- Side door of a plasma cleaner cabinet, over the gas controls, flush outside. It lets cooling air in and keeps fingers out.
- Opening: 748 mm long, 1290 mm high. Datum: its lower front corner, at the cabinet's side.
- Pivots, top and bottom: axis 729 back, 11 in; M8 weld nuts with 10.5 mm pilots.
- Stays stop it at 120 degrees; their studs: 579 back, 14 in.
- Strike: stops the front edge 25 in.
- Snap-in lock: cut-out 26.4 x 92.4, middle 108 back, 649 up.
- Dust filters inside, 166 x 370: middles 205 and 598 back, 262 up.
- Stiffening channels, 40 wide: upright at 398 back; level at 52 and 1238 up.
- Switch magnet: 33 back, 492 up. Earth stud: 703 back, 132 up.
- Loads: 150 N pull at the lock; 100 N on the open edge.
- 60 a year.

A large flush door that breathes is a job for sheet metal: 1.5 mm DC01, laser-cut and folded, then coated together with its welded channels, nuts and studs. At 742 x 1284 mm it leaves 3 mm all round.

All four edges are folded in by 25 mm. That stiffens them, lets the front edge land on the strike, and gives the weld nuts a flange at top and bottom. Their 10.5 mm holes are 11 mm in and 16 mm from the rear edge. As the door swings, its rear bend, with a 3 mm outer radius, reaches 18.3 mm from the axis. The post is 19 mm away, so it passes.

Air enters through two banks of 36 slots, 42 x 4 mm, about 118 cm² in all. A finger cannot pass 4 mm. Each bank is 152 x 345 mm, so a filter covers it completely, and the banks stay clear of the channels.

The lock snaps into its own rectangular cut-out.

The model, in CadQuery:

```python
"""Left door. Origin in the middle of its outer face: x runs to the rear, y up, z into the cabinet.

The brief's datum, the opening's lower front corner, lies at (-374, -645, 0). LOCK_Y, LOCK_Z and the other places below count from the cabinet's front and the floor, so they are 42 and 128 more than from that datum. The vent banks' middles lie 5 mm off the filters' in x.
"""

import math
import cadquery as cq

DEPTH = 830
HEIGHT = 1450
SKIN, SHEET, CORNER_GAP = 2, 1.5, 0.3
POST = 40
RAIL_H = 30
CASTER_H = 88
PAD_T = 10
FRAME_Z0, FRAME_Z1 = CASTER_H + PAD_T, HEIGHT - SKIN
FRAME_Y, FRAME_Z = (SKIN + DEPTH) / 2, (FRAME_Z0 + FRAME_Z1) / 2
SPAN_Y = DEPTH - SKIN - 2 * POST
BASE_Z, TOP_Z = FRAME_Z0 + RAIL_H / 2, FRAME_Z1 - RAIL_H / 2
SIDE_GAP, SIDE_FOLD = 3, 25
SIDE_L, SIDE_H = SPAN_Y - 2 * SIDE_GAP, TOP_Z - BASE_Z - RAIL_H - 2 * SIDE_GAP
VENT_L, VENT_W, VENT_PITCH, VENT_COUNT = 42, 4, (55, 31), (3, 12)
VENT_YS, VENT_Z = (242, 645), 390
PIVOT_IN = 11
PIVOT_EDGE = 16
WELD_NUT_PILOT = 10.5
PIVOT_Y = FRAME_Y + SIDE_L / 2 - PIVOT_EDGE
LOCK_Y = 150
LOCK_Z = 777
LOCK_CUT = (26.4, 92.4)


def pan(a, b, t, height):
    """Sheet of outside size a x b on z = 0, with flanges of this height bent up at a radius of one thickness; neighbours close the corner between them."""
    flat_a, flat_b = a - 4 * t, b - 4 * t
    body = cq.Workplane("XY").box(flat_a, flat_b, t, centered=(True, True, False))
    c = math.sqrt(0.5)
    sides = [
        ((-1, 0), flat_a / 2, flat_b),
        ((0, 1), flat_b / 2, flat_a),
        ((1, 0), flat_a / 2, flat_b),
        ((0, -1), flat_b / 2, flat_a),
    ]
    for (x, y), reach, length in sides:
        plane = cq.Plane(origin=(x * reach, y * reach, 2 * t), xDir=(x, y, 0), normal=(y, -x, 0))
        bend = (
            cq.Workplane(plane)
            .moveTo(0, -2 * t)
            .threePointArc((2 * t * c, -2 * t * c), (2 * t, 0))
            .lineTo(t, 0)
            .threePointArc((t * c, -t * c), (0, -t))
            .close()
            .extrude(length / 2, both=True)
        )
        flange = (
            cq.Workplane(plane)
            .center(1.5 * t, (height - 2 * t) / 2)
            .rect(t, height - 2 * t)
            .extrude(length / 2 + t - CORNER_GAP, both=True)
        )
        body = body.union(bend).union(flange)
    return body


door = pan(SIDE_L, SIDE_H, SHEET, SIDE_FOLD)

for y in VENT_YS:
    vents = (
        cq.Workplane("XY", origin=(y - FRAME_Y, VENT_Z - FRAME_Z, 0))
        .rarray(*VENT_PITCH, *VENT_COUNT)
        .slot2D(VENT_L, VENT_W)
        .extrude(SHEET)
    )
    door = door.cut(vents)

lock = (
    cq.Workplane("XY", origin=(LOCK_Y - FRAME_Y, LOCK_Z - FRAME_Z, 0))
    .rect(*LOCK_CUT)
    .extrude(SHEET)
    .edges("|Z")
    .fillet(1)
)
pivots = (
    cq.Workplane("XZ", origin=(PIVOT_Y - FRAME_Y, SIDE_H / 2, PIVOT_IN))
    .circle(WELD_NUT_PILOT / 2)
    .extrude(SIDE_H)
)

result = door.cut(lock).cut(pivots)
```
